Design the wheel for our track rollers, two on each axle, 3,600 a year. The axle turns with its wheels at about 50 rpm.

All distances are from the axle's middle. The axle is 24.97 in diameter under the wheel. The bearing's inner ring ends at 34 and is 33.6 across; the wheel must be clamped against it. The clamping washer, 37 across, sits at 67. The bearing housing ends at 44, and a seal for a 35 shaft fills its bore from 37 to 44.

The track's rubber path lies 71.5 from the axle's centre and should be pressed in by about 1. Guide horns reach out to 42 and the path ends at 95. The frame beam's side is at 40, beside the wheel.

Normal load is 0.5 kN a wheel, and 3 kN over a stone, in mud and grit.

One wheel has to do three jobs: roll on rubber, clamp the bearing and give the seal a running surface. I cast it in ductile iron, which survives stones, and turn it. At this number a sand pattern pays, while turning from solid would waste most of the bar.

The tread is 145 across, which gives the 1 mm of press, and 40 wide from 45 to 85. That stays 3 outside the horns and inside the path. Its edges are broken by 2 to spare the rubber.

A nose 35 across reaches in to 34. It meets the bearing ring, and the seal runs on it. Grit under the lip would soon groove plain turned iron, and spiral turning marks can pump grease out or dirt in. So I choose a pearlitic grade, induction-harden the nose to about 55 HRC and plunge-grind it to Ra 0.2 to 0.8. The wheel's flat inner face at 45 closes the housing to a gap of 1, which keeps coarse grit off the seal.

The outside is dished: an 8 mm web, a 7 mm rim that thickens toward the web, and a 48 hub that ends at 67 for the washer. Five degrees of draft lets the dish leave the sand.

The model, in build123d:

```python
"""Roller wheel. The seal runs on its nose, and its face closes the housing to a gap of 1.

z = 0 is that inner face, 45 from the axle's middle, and z points outward."""

import math
from build123d import *

CHAMFER = 1
WHEEL_D, WHEEL_W, WHEEL_RIM, WHEEL_WEB, WHEEL_Y = 145, 40, 7, 8, 45
WHEEL_HUB_D, WHEEL_HUB_L, WHEEL_NOSE_D, WHEEL_EDGE, DISH_DRAFT = 48, 22, 35, 2, 5
B6205 = (25, 52, 15, 33.6)
ROLLER_COLLAR = 19
ROLLER_SEAT_END = ROLLER_COLLAR + B6205[2]


def outline(points, plane=Plane.XY, radii=None):
    """A closed polygon; radii rounds corners by their index."""
    with BuildSketch() as s:
        with BuildLine():
            Polyline(*points, close=True)
        make_face()
        for index, radius in (radii or {}).items():
            fillet(s.vertices().sort_by_distance((*points[index], 0))[0], radius)
    return plane * s.sketch


def section(points, radii=None):
    """Half section (radius, z) of a round piece."""
    return outline(points, Plane.XZ, radii)


def wheel_dish(top):
    """The cast hollow of a roller wheel, from the rim round to the hub."""
    lean = math.tan(math.radians(DISH_DRAFT))
    rim, hub = WHEEL_D / 2 - WHEEL_RIM, WHEEL_HUB_D / 2
    return [(rim + lean * (top[0] - WHEEL_W), top[0]), (rim - lean * (WHEEL_W - WHEEL_WEB), WHEEL_WEB),
            (hub + lean * (WHEEL_HUB_L - WHEEL_WEB), WHEEL_WEB), (hub - lean * (top[1] - WHEEL_HUB_L), top[1])]


r, bore, nose, c = WHEEL_D / 2, B6205[0] / 2, ROLLER_SEAT_END - WHEEL_Y, CHAMFER / 2
points = [*wheel_dish((WHEEL_W, WHEEL_HUB_L)), (bore + c, WHEEL_HUB_L), (bore, WHEEL_HUB_L - c), (bore, nose + c), (bore + c, nose),
          (WHEEL_NOSE_D / 2 - CHAMFER, nose), (WHEEL_NOSE_D / 2, nose + CHAMFER), (WHEEL_NOSE_D / 2, 0), (r - WHEEL_EDGE, 0), (r, WHEEL_EDGE), (r, WHEEL_W - WHEEL_EDGE), (r - WHEEL_EDGE, WHEEL_W)]
with BuildPart() as p:
    revolve(section(points, {1: 6, 2: 6, 10: 1}), Axis.Z)

result = p.part
```
